The head of our sensor mast needs a base that joins the post to a lidar's mounting plate and hides the wiring between them. 60 a year, out in rain and among branches.

Datum: the post's axis and top face; y points to the rear. The post is 50 mm across, with a collar 66 mm across and 12 mm high flush with its top face, a raised pilot 24.94 mm wide and 3 mm high, and four M5 threads on a 37 mm circle at 45 degrees to the axes. The plate above is 172 mm square, with M6 corner screws at ±73 mm. From it three M5 screw heads hang down 5 mm on a 100 mm circle, and the lidar's lead comes down at y −45 and leaves through an M16 gland.

Two radio aerials hang below at x ±62, y 20. Each has an M8 stud 14 mm long, a nut 13 mm across flats, and a lead that runs to the hollow post. A branch may pull with 300 N at the outer edge.

Screw heads, nuts and leads all need room between post and plate, so this is a shallow box, milled from 20 mm 6061 plate. The outline is laser cut at 172 mm square, flush with the plate above, with 6 mm corners so that branches slip off. It is anodised black.

A round pocket 156 mm across and 15 mm deep holds the wiring. It leaves a 5 mm floor, 8 mm walls at the middle of each side, and solid corners, where 6.6 mm holes take the plate's M6 screws.

A 25 mm hole fits the post's pilot and passes the aerial leads. Round it are four 5.5 mm holes for the post's screws. A branch at the edge twists the joint with 300 N × 86 mm = 26 N m, or 350 N at each screw and about 410 N with the pull itself, which M5 holds by friction. Two 9 mm holes take the aerials, and an M16 threaded hole at y −45 the gland, straight below the lidar's lead.

A 3 mm bead of silicone sealant keeps rain out of the joint between tray and plate. It is laid on the rim, all round the pocket and inside the corner screws, just before the plate goes on. Between bare faces water would creep in and run down the hollow post towards the electronics, as the pilot ends 2 mm below the top of the floor. The silicone is a neutral-cure one, as the acid from the common kind attacks copper contacts. Whoever lifts the plate later scrapes the rim clean and lays a new bead. The plate's designer is asked for the same 3 mm bead under the edge of the lidar's base, where rain could otherwise reach the holes for the lead and the M5 screws.

CAD program (FreeCAD, mm):

```python
"""Lidar tray."""

import math

import FreeCAD as App
import Part
from FreeCAD import Vector

SIDES = (-1, 1)  # right, left
CLEAR = {3: 3.4, 4: 4.5, 5: 5.5, 6: 6.6, 8: 9, 10: 11, 12: 13.5}
GLAND = 16
POST_PILOT = 25
POST_PCD = 37
TRAY_W = 172
TRAY_T = 20
TRAY_POCKET_D = 156
TRAY_FLOOR = 5
LID_SCREW = 73
LIDAR_PLUG_Y = -45
AERIALS = ((-62, 20), (62, 20))


def circle_of(pcd, count, z=0, start=0):
    """Places on a bolt circle about z."""
    angles = [math.radians(start + 360 * k / count) for k in range(count)]
    return [Vector(pcd / 2 * math.cos(a), pcd / 2 * math.sin(a), z) for a in angles]


def pierce(shape, places, d, reach=4):
    """Holes through a sheet."""
    return shape.cut([Part.makeCylinder(d / 2, 2 * reach, p - Vector(0, 0, reach)) for p in places])


def drill(shape, places, d, depth):
    return shape.cut([Part.makeCylinder(d / 2, depth, p - Vector(0, 0, depth)) for p in places])


POST_SCREWS = circle_of(POST_PCD, 4, start=45)
LID_SCREWS = [Vector(x * LID_SCREW, y * LID_SCREW, 0) for x in SIDES for y in SIDES]

tray = Part.makeBox(TRAY_W, TRAY_W, TRAY_T, Vector(-TRAY_W / 2, -TRAY_W / 2, 0))
# a bead of silicone on the rim, inside the corner screws, seals it to the plate
tray = tray.makeFillet(6, [e for e in tray.Edges if e.BoundBox.ZLength > TRAY_T / 2])
tray = drill(tray, [Vector(0, 0, TRAY_T)], TRAY_POCKET_D, TRAY_T - TRAY_FLOOR)  # room for screw heads, nuts and leads
tray = pierce(tray, [Vector()], POST_PILOT, TRAY_T)
tray = pierce(tray, POST_SCREWS, CLEAR[5], TRAY_T)
tray = pierce(tray, LID_SCREWS, CLEAR[6], TRAY_T)
tray = pierce(tray, [Vector(*p, 0) for p in AERIALS], CLEAR[8], TRAY_T)
tray = pierce(tray, [Vector(0, LIDAR_PLUG_Y, 0)], GLAND, TRAY_T)

result = tray
Part.show(result)
```
